At the open end of a kitchen cart, two posts and three rails form a frame 430 mm deep and 792 mm high between the base and the worktop, and this is its front post, 3,000 a year. Heights are from the base: the rails, 22 mm thick and 35 mm high, are centred at 17.5, 396 and 774.5 mm, their shoulders are 35 mm behind the frame's front, their full-height tenons are 9 mm thick and 10 mm long, and their ends have pilot holes for 4 x 60 mm screws at 15, 396 and 777 mm. A towel bracket sits on the outer face from 698 to 760 mm, with pilot holes for 4 x 50 mm screws at 713.5 and 744.5 mm, 22 mm behind the front; its bar is pulled with up to 100 N, 86 mm out, and the worktop can put 1,000 N on the post.

The post is spruce, 22 x 35 x 792 mm, flush with the rails. As a strut it buckles at about π² x 9,000 x (35 x 22³ / 12) / 792² = 4,400 N, against 1,000 N.

The three mortises are 9.2 mm wide and 11 mm deep. The router leaves round ends, so each slot is made longer than its tenon, and the tenons can stay square. The price is that the round ends show beside the rails. The top and bottom slots run out at the post's ends. The 10 mm tenons stop 1 mm short of the bottom when their shoulders close. In mortises 10 mm deep they would touch bottom just then, which leaves no room for glue or for a tenon cut slightly long.

Screws through the 35 mm depth hold the rails, with countersunk heads in the front edge. The bracket's screws come from the inner face and have 28 mm in the bracket. All 100 N on one bracket pulls the upper one with about 170 N.

CAD program (FreeCAD, mm):

```python
"""End front post.

It lies about its middle: its foot is at +X, its rear edge with the mortises at +Z, and its inner face at +Y.
DECK_Z, MID_Z and TOWEL_Z are heights from the floor, which is 97 mm below the foot.
"""

import FreeCAD as App
import Part
from FreeCAD import Vector

FRAME_W, POST_T, EASE = 35, 22, 1.5  # 22 x 35 in the body; eased edges
MORTISE_D, FIT = 11, 0.2  # 1 mm deeper than the stub tenons are long, for glue
BOARD_T = 9
CASTOR_H, DECK_T, POST_L = 75, 22, 792
DECK_Z = CASTOR_H + DECK_T
MID_Z = DECK_Z + POST_L / 2
BRACKET_W = 62
BRACKET_Y = 22
TOWEL_Z = 826
CLEARANCE = {2.5: 2.8, 3: 3.4, 4: 4.5}
RAIL_INSET = 15
SCREW_D = 4


def mortise(x1, x2):
    """Round-ended mortise in the rear edge, with the centres of its ends at x1 and x2."""
    r = (BOARD_T + FIT) / 2
    z = FRAME_W / 2
    a, b = Vector(x1, -r, z), Vector(x2, -r, z)
    c, d = Vector(x2, r, z), Vector(x1, r, z)
    outline = Part.Wire([
        Part.LineSegment(a, b).toShape(),
        Part.Arc(b, Vector(x2 + r, 0, z), c).toShape(),
        Part.LineSegment(c, d).toShape(),
        Part.Arc(d, Vector(x1 - r, 0, z), a).toShape(),
    ])
    return Part.Face(outline).extrude(Vector(0, 0, -MORTISE_D))


def screw_hole(pos, direction, depth):
    """Clearance hole with a 90 degree countersink, twice the screw's diameter wide at pos."""
    hole = Part.makeCylinder(CLEARANCE[SCREW_D] / 2, depth, pos, direction)
    return hole.fuse(Part.makeCone(SCREW_D, 0, SCREW_D, pos, direction))


# Planed stock about the origin, with its grain along X
post = Part.makeBox(POST_L, POST_T, FRAME_W, Vector(-POST_L / 2, -POST_T / 2, -FRAME_W / 2))
post = post.makeFillet(EASE, [e for e in post.Edges if e.Length > FRAME_W + 1])

# Mortises; the outer two run out through the ends of the post
post = post.cut([
    mortise(-POST_L / 2 - BOARD_T, -POST_L / 2 + FRAME_W),
    mortise(-FRAME_W / 2, FRAME_W / 2),
    mortise(POST_L / 2 - FRAME_W, POST_L / 2 + BOARD_T),
])

# Countersunk holes for the rail screws
rail_x = POST_L / 2 - RAIL_INSET
post = post.cut([
    screw_hole(Vector(x, 0, -FRAME_W / 2), Vector(0, 0, 1), FRAME_W)
    for x in (-rail_x, 0, rail_x)
])

# Countersunk holes for the towel bracket's screws
post = post.cut([
    screw_hole(Vector(MID_Z - TOWEL_Z + dx, POST_T / 2, BRACKET_Y - FRAME_W / 2), Vector(0, -1, 0), POST_T)
    for dx in (-BRACKET_W / 4, BRACKET_W / 4)
])

result = post
Part.show(result)
```
